Each motorized slide needs one place where its motor, brake and limit-sensor leads meet a panel socket. The box sits against the flat side of the motor housing.

- Fixing: two M3 threads in that side, 27.4 mm apart, one above the other, 7 mm deep.
- Socket: D-sub shell size E, facing along the motor. Rear shell 19.3 × 10.7 mm, 8 mm deep; M3 jack screws 25 mm apart.
- From the socket's side come a 4 mm motor lead and, on some slides, a 2 mm brake lead. Both wear 6 mm silicone sleeves, 7 mm apart, against the housing, and must be gripped.
- From the opposite side come two 4 mm sensor leads, through a grommet for a 12 mm hole in a 3 mm wall.
- The leads are soldered before the box is closed.
- Users plug and unplug it by hand. 300 a year.

The leads must be soldered with the socket in place, so the box is open on the side toward the motor housing, and the housing's wall is its lid. I mill it from 6061-T6, 32.5 × 21 × 35, which gives the jack screws metal threads 7 deep for years of plugging.

The room inside is 26.5 × 20 and 19 deep. That leaves 3 at the ends, as the grommet wants, and 7.5 above and below for the fixing screws. The socket's cut-out is 20.5 × 11.4 and runs 7 deep, so the rear shell clears the room's round corners.

Two open notches, 5.5 square, sit at the housing side. Closing the box squeezes the 6 mm sleeves by 0.5, which holds the leads without another part. Fixing heads are sunk 7, so M3 × 20 reaches 6 into the housing. The top carries a shallow groove.

CAD program (CadQuery, mm):

```python
"""Socket box."""

import cadquery as cq

EDGE = 0.5  # edge chamfers and lead-ins
BOX_L, BOX_W, BOX_H, BOX_GROOVE_AT, BOX_GROOVE_L, BOX_GROOVE_W = 32.5, 21, 35, 5, 14, 2
BOX_ROOM_L, BOX_ROOM_W, BOX_ROOM_H, BOX_ROOM_R, BOX_FRONT = 26.5, 19, 20, 3.5, 7
BOX_NOTCH_W, BOX_NOTCHES, BOX_INLET_D, BOX_INLET_Y = 5.5, (21, 14), 12, 11
BOX_SCREW_PITCH = 27.4
BOX_WALL = (BOX_L - BOX_ROOM_L) / 2
DSUB_HOLES = 25
DSUB_CUT_L, DSUB_CUT_W, DSUB_CUT_R = 20.5, 11.4, 2.5  # its panel cut-out
DSUB_Y = BOX_ROOM_W - DSUB_CUT_W / 2
PITCH = {2: 0.4, 2.5: 0.45, 3: 0.5, 4: 0.7, 5: 0.8, 6: 1}
CLEARANCE = {2.5: 2.9, 3: 3.4, 4: 4.5, 5: 5.5, 6: 6.6}
SEAT_D = {3: 6, 4: 7.5, 5: 9.5, 6: 11}


def make_socket_box():
    """Open toward the motor housing, whose wall closes it."""
    box = (
        cq.Workplane("XY")
        .box(BOX_L, BOX_W, BOX_H, centered=False)
        .edges("|Y")
        .chamfer(EDGE)
        .faces(">Y")
        .edges()
        .chamfer(EDGE)
    )
    room = (
        cq.Workplane("XZ", origin=(BOX_L / 2, 0, BOX_H / 2))
        .rect(BOX_ROOM_L, BOX_ROOM_H)
        .extrude(-BOX_ROOM_W)
        .edges("|Y")
        .fillet(BOX_ROOM_R)
    )
    dsub = (
        cq.Workplane("YZ", origin=(0, DSUB_Y, BOX_H / 2))
        .rect(DSUB_CUT_W, DSUB_CUT_L)
        .extrude(BOX_FRONT)
        .edges("|X")
        .fillet(DSUB_CUT_R)
    )
    # they grip the sleeves of the motor's and the brake's lead
    notches = (
        cq.Workplane("YZ")
        .pushPoints([(BOX_NOTCH_W / 2, z) for z in BOX_NOTCHES])
        .rect(BOX_NOTCH_W, BOX_NOTCH_W)
        .extrude(BOX_FRONT)
    )
    groove = (
        cq.Workplane("XY", origin=(BOX_GROOVE_AT, BOX_W / 2, BOX_H))
        .slot2D(BOX_GROOVE_L, BOX_GROOVE_W, 90)
        .extrude(-EDGE)
    )
    box = box.cut(room).cut(dsub).cut(notches).cut(groove)

    # housing screws
    box = (
        box.copyWorkplane(cq.Workplane("ZX", origin=(BOX_L / 2, BOX_W, BOX_H / 2)))
        .rarray(BOX_SCREW_PITCH, 1, 2, 1)
        .cboreHole(CLEARANCE[3], SEAT_D[3], 7)
    )
    # jack screws; a blind tapped hole is drilled two pitches deeper
    box = (
        box.copyWorkplane(cq.Workplane("ZY", origin=(0, DSUB_Y, BOX_H / 2)))
        .rarray(DSUB_HOLES, 1, 2, 1)
        .cboreHole(3 - PITCH[3], 3, 7, 7 + 2 * PITCH[3])
    )
    # sensor leads
    return (
        box.copyWorkplane(cq.Workplane("YZ", origin=(BOX_L, BOX_INLET_Y, BOX_H / 2)))
        .hole(BOX_INLET_D, BOX_WALL)
    )


result = make_socket_box()
```
